This part closes a sensor's cup and receives the harness plug; 20,000 a year. Heights are from the ceramic cell that it stands on, 21 mm across.

Cup: 22.4 mm bore. Its rim is rolled over the part at 6.26 mm height, with 1.5 mm inside radius and a 19 mm edge, under 800 N. Six stakes, 2 mm wide, press down from that edge to stop rotation. Sealant then fills up to 8.5 mm.

Inside: an 18.8 mm board from 1.6 to 2.4 mm, components above it, and a 2 mm earth strip to the cup at +x. A 3.2 mm vent membrane needs a seat and an air path to outside the plug's seal.

Plug: three 1.5 x 0.8 mm blades on 2.4 mm radius, 19 mm from mouth to pocket floor; seal bore 14.4 mm, 8.5 mm deep; below it a pocket for the nose, 13.4 x 7.8 mm at its top, with a 0.9 mm key at -x; 17 mm shroud, caught 8.4 mm behind the mouth at +x.

Air: oil mist, -40 to 100 °C.

It must insulate, carry 800 N and resist warm oil, so I mould it in PBT with 30% glass, round the three blades. The halves core socket and skirt with 0.5° draft and the vent without, and two side actions form neck, latch and flange.

A skirt with a 19.2 mm bore surrounds the board and presses the cell's edge at about 15 MPa. The flange is 22.3 mm across, with a shoulder that follows the rim's curl and six notches for the stakes. A 3 mm slot and a flat let the earth strip out.

The floor between board and pocket is 1.96 mm thick and holds the blades. Flats 10.8 mm apart thin the neck to 1.5 mm beside the pocket, close to the shroud's 1.3 mm.

The vent rises at 8 mm radius, opposite the latch. There a 1 mm hole would leave no wall in the 17 mm cylinder, so a 2.6 mm rib encloses it. It opens sideways at 9.5 mm, above the sealant and outside the plug's seal.

CAD program (CadQuery, mm):

```python
"""Connector."""

import cadquery as cq
from math import cos, radians, sin, tan

DRAFT = 0.5
CUP_D = 23.8
CUP_H = 13.3
RIM_T, RIM_R, RIM_EDGE_D = 0.7, 2.2, 19  # thickness and edge
STAKE_W = 2
STAKE_DEPTH = 0.7
STAKE_PITCH = 4.5
FLOOR_Z = 1.7
RECESS_DEPTH = 1.15
RIM_BORE_D = CUP_D - 2 * RIM_T
BASE_T = 3
DIAPHRAGM_T = 0.45
GAP = 0.02
ELECTRODE_T = 0.01
VENT_D = 1
VENT_X = -8
VENT_Z = 9.5
OUTLET_W = 1.2
VENT_RIB_D = 2.6
VENT_RIB_H = 11.5
MEMBRANE_ROOM_D = 3.6
BOARD_T = 0.8
BOARD_LIFT = 1.6  # it hangs on the terminals, clear of the cell
TAB_T = 0.15
TAB_PLAY = 0.15
TAB_PINCH = 0.04
BLADE_W, BLADE_T, BLADE_L, POINT_W, POINT_L, PIN_CIRCLE_R = 1.5, 0.8, 9, 0.8, 1, 2.4
SHOULDER_W, TAIL_W, TAIL_L = 2, 1.2, 1.4
WING_W, WING_H = 3, 0.8  # moulded into the socket's floor, they take the plug's push and pull
CONNECTOR_L, SHROUD_D, SHROUD_L, NECK_W, NECK_R, SHOULDER_R = 25.3, 17, 10, 10.8, 0.6, 0.8
MOUTH_L, MOUTH_TAPER = 1.8, 0.5
LATCH_W, LATCH_R = 2.8, 0.5
LATCH = [(2.3, 0), (5.4, 0.8), (7, 2.4), (8.4, 2.4), (8.4, 0.6), (9, 0)]  # (behind the mouth, above the shroud)
FLANGE_D, FLANGE_LEAD, GATE_FLAT, SKIRT_BORE, SKIRT_H, NOTCH_W = RIM_BORE_D - 0.1, 0.2, 0.3, 19.2, 4.3, 3
SOCKET_D, SOCKET_DEPTH, NOSE_D, NOSE_W, KEY_W, KEY_H, INSIDE_R = 14.4, 8.5, 13.4, 7.8, 0.9, 1.2, 0.3
LEAD_IN = 0.3  # at the socket's mouth
CELL_Z = FLOOR_Z + RECESS_DEPTH
GLASS_T = GAP + 2 * ELECTRODE_T
BASE_Z = CELL_Z + DIAPHRAGM_T + GLASS_T
CONNECTOR_Z = BASE_Z + BASE_T
BOARD_TOP = BOARD_LIFT + BOARD_T
FLANGE_H, CURL_R = CUP_H - RIM_T - CONNECTOR_Z, RIM_R - RIM_T
PINS = [(PIN_CIRCLE_R * cos(radians(a)), PIN_CIRCLE_R * sin(radians(a))) for a in (120, 240, 0)]  # ground, supply, signal


def turned(*section):
    """A solid of revolution about Z, from its section as (radius, height)."""
    return cq.Workplane("XZ").polyline(section).close().revolve(360, (0, 0, 0), (0, 1, 0))


def stakes(*section):
    """Six short lengths of a ring of that section, three toward each side action of the connector's mould."""
    lengths = cq.Workplane("XY").rarray(STAKE_PITCH, 1, 3, 1).box(STAKE_W, CUP_D, 3 * CUP_H)
    return turned(*section).intersect(lengths)


def terminal_edge():
    """One edge of the terminal, by tail, shoulder, wing and blade to its point, as (half width, height)."""
    wing, point = (SKIRT_H + FLANGE_H - WING_H) / 2 - BOARD_TOP, FLANGE_H + BLADE_L - BOARD_TOP
    return [(TAIL_W / 2, -TAIL_L), (TAIL_W / 2, 0), (SHOULDER_W / 2, 0), (SHOULDER_W / 2, wing), (WING_W / 2, wing),
            (WING_W / 2, wing + WING_H), (BLADE_W / 2, wing + WING_H), (BLADE_W / 2, point - POINT_L), (POINT_W / 2, point)]


def make_terminal():
    edge = terminal_edge()
    outline = edge + [(-w, z) for w, z in reversed(edge)]
    return cq.Workplane("YZ").polyline(outline).close().extrude(BLADE_T / 2, both=True)


def moulded_terminals():
    """The three terminals, in the connector's coordinates."""
    return [make_terminal().translate((x, y, BOARD_TOP)) for x, y in PINS]


shoulder_z, socket_z = CONNECTOR_L - SHROUD_L, CONNECTOR_L - SOCKET_DEPTH

# Flange, whose shoulder has the curve of the rolled rim, and shroud with its tapered mouth
flange = (
    cq.Workplane("XY")
    .circle(RIM_BORE_D / 2)
    .extrude(FLANGE_H)
    .faces(">Z")
    .edges()
    .fillet(CURL_R)
    .intersect(turned((0, 0), (FLANGE_D / 2 - FLANGE_LEAD, 0), (FLANGE_D / 2, 2 * FLANGE_LEAD),
                      (FLANGE_D / 2, FLANGE_H), (0, FLANGE_H)))
)
shroud = turned((0, 0), (SHROUD_D / 2, 0), (SHROUD_D / 2, CONNECTOR_L - MOUTH_L),
                (SHROUD_D / 2 - MOUTH_TAPER, CONNECTOR_L), (0, CONNECTOR_L))
connector = flange.union(shroud)

# Notches for the rim's stakes
edge, notch_z = RIM_EDGE_D / 2, FLANGE_H - STAKE_DEPTH
connector = connector.cut(stakes((edge, notch_z), (CUP_D / 2, notch_z), (CUP_D / 2, FLANGE_H), (edge, FLANGE_H)))

# A flat passes the earth tab's leg, and its rounded top pinches the tip
curl_origin = (FLANGE_D / 2 - CURL_R, 0, FLANGE_H - CURL_R)
tab_top = (
    cq.Workplane("XZ", origin=curl_origin)
    .rect(RIM_R, RIM_R, centered=False)
    .extrude(FLANGE_D / 2, both=True)
    .cut(cq.Workplane("XZ", origin=curl_origin).circle(CURL_R - TAB_T + TAB_PINCH).extrude(FLANGE_D, both=True))
)
tab_leg = (
    cq.Workplane("XZ", origin=(FLANGE_D / 2 - TAB_T - TAB_PLAY, 0, 0))
    .rect(RIM_R, FLANGE_H, centered=False)
    .extrude(FLANGE_D / 2, both=True)
)
connector = connector.cut(tab_top).cut(tab_leg)

# Another keeps the gate's scar off the cup's wall
gate = cq.Workplane("XY", origin=(0, GATE_FLAT - FLANGE_D / 2 - 1, 0)).box(FLANGE_D, 2, 3 * CUP_H)
connector = connector.cut(gate)

# A flat on each side of the neck
flat = (
    cq.Workplane("YZ")
    .polyline([(NECK_W / 2, FLANGE_H), (FLANGE_D, FLANGE_H), (FLANGE_D, socket_z), (SHROUD_D / 2 + 0.1, socket_z),
               (SHROUD_D / 2, shoulder_z), (NECK_W / 2, shoulder_z)])
    .close()
    .extrude(SHROUD_D, both=True)
    .edges("|X and <Y")
    .fillet(NECK_R)
    .edges(cq.selectors.NearestToPointSelector((0, SHROUD_D / 2, shoulder_z)))
    .fillet(SHOULDER_R)
)
connector = connector.cut(flat).cut(flat.mirror("XZ"))

# Latch ramp
ramp = [(SHROUD_D / 2 + high, CONNECTOR_L - back) for back, high in LATCH]
latch = (
    cq.Workplane("XZ")
    .polyline([(0, ramp[-1][1]), *reversed(ramp), (0, ramp[0][1])])
    .close()
    .extrude(LATCH_W / 2, both=True)
    .edges("|Y and >X")
    .fillet(LATCH_R)
)
connector = connector.union(latch)

# Bore for the plug's seal, and keyed pocket for its nose
bore = (
    cq.Workplane("YX", origin=(0, 0, CONNECTOR_L))
    .circle(SOCKET_D / 2)
    .extrude(SOCKET_DEPTH, taper=DRAFT)
    .faces("<Z")
    .edges()
    .fillet(INSIDE_R)
)
lead_in = turned((0, CONNECTOR_L - 4 * LEAD_IN), (SOCKET_D / 2 - LEAD_IN, CONNECTOR_L - 4 * LEAD_IN),
                 (SOCKET_D / 2 + LEAD_IN, CONNECTOR_L), (0, CONNECTOR_L))
connector = connector.cut(bore).cut(lead_in)

pocket_depth = socket_z - FLANGE_H
key_growth = 2 * pocket_depth * tan(radians(DRAFT))  # the key is widest at the pocket's floor
key = (
    cq.Workplane("XY", origin=(-NOSE_D / 2, 0, FLANGE_H))
    .rect(2 * KEY_H + key_growth, KEY_W + key_growth)
    .extrude(pocket_depth, taper=DRAFT)
)
nose_sides = (
    cq.Workplane("YX", origin=(0, 0, socket_z))
    .rect(NOSE_W, SHROUD_D)
    .extrude(pocket_depth, taper=DRAFT)
)
pocket = (
    cq.Workplane("YX", origin=(0, 0, socket_z))
    .circle(NOSE_D / 2)
    .extrude(pocket_depth, taper=DRAFT)
    .intersect(nose_sides)
    .cut(key)
    .edges("not >Z")
    .fillet(INSIDE_R)
)
connector = connector.cut(pocket)

# Room for the board, with a bay for the membrane and a notch for the earth tab
room = (
    cq.Workplane("XY")
    .circle(SKIRT_BORE / 2)
    .extrude(SKIRT_H, taper=DRAFT)
    .faces(">Z")
    .edges()
    .fillet(INSIDE_R)
)
bay = cq.Workplane("XY").moveTo(VENT_X, 0).circle(MEMBRANE_ROOM_D / 2).extrude(SKIRT_H, taper=DRAFT)
notch = cq.Workplane("XY").moveTo(FLANGE_D / 2, 0).rect(FLANGE_D, NOTCH_W).extrude(SKIRT_H, taper=DRAFT)
connector = connector.cut(room).cut(bay).cut(notch)

# The vent rises in a rib opposite the latch and opens to both sides, outside the plug's seal
rib = cq.Workplane("XY", origin=(VENT_X, 0, FLANGE_H)).circle(VENT_RIB_D / 2).extrude(VENT_RIB_H - FLANGE_H)
vent = cq.Workplane("XY", origin=(VENT_X, 0, 0)).circle(VENT_D / 2).extrude(VENT_Z)
outlet = cq.Workplane("XY", origin=(VENT_X, 0, VENT_Z)).rect(OUTLET_W, SHROUD_D).extrude(VENT_D)
connector = connector.union(rib).cut(vent).cut(outlet)

for terminal in moulded_terminals():
    connector = connector.cut(terminal)

result = connector
```
